Six of these per robot, 240 a year, lead the smooth backs of toothed belts up to 50 mm wide round to their drive pulleys. The belts may not be bent backward over less than 100 mm diameter. They run at up to 1.83 m/s and load a roller with 4.4 kN at rating and 13 kN at peak. Each turns on a fixed 30 mm axle in two 6206 ball bearings, 62 mm outside and 16 mm wide, rated at 20.3 kN each.

The belt sets the diameter: 100 mm, the smallest it allows, keeps the drive compact. A length of 56 mm gives a 50 mm belt 3 mm of room on each side.

Aluminium bar keeps the inertia low in a wheel that speeds up and stops with every move, and turning suits a plain round part.

The outer rings rotate with the roller, so they are pressed into seats of 61.98 mm, each 16 mm deep with a short lead-in. The bore between them is 55 mm, which leaves a 3.5 mm shoulder for each ring. The bearings' middles are 40 mm apart and share the load, 6.5 kN each at peak.

The wall over the bearings is 19 mm thick. The rim has no flanges. Each end is finished in its own chucking, so the second must run true to the first.

The part in CadQuery (millimetres):

```python
"""Roller."""

import cadquery as cq

ROLLER_D, ROLLER_L, ROLLER_BORE = 100, 56, 55  # the least that such a belt may be bent backward over
ROLLER_BEARING = (62, 16)
LEAD_IN = 0.5
BORE_PRESS = 0.02


def bearing_seats(wheel, bore, bearing):
    """Bore of a wheel on two bearings. Their outer rings turn, and are pressed in; the inner ones slide onto the axle with a sleeve between them."""
    d, depth = bearing[0] - BORE_PRESS, bearing[1]
    return (
        wheel
        .faces(">Z").workplane().cboreHole(bore, d, depth)
        .faces("<Z").workplane().hole(d, depth)
    )


roller = cq.Workplane("XY").cylinder(ROLLER_L, ROLLER_D / 2)
roller = bearing_seats(roller, ROLLER_BORE, ROLLER_BEARING)
roller = roller.faces("<Z or >Z").edges().chamfer(LEAD_IN)

result = roller
```
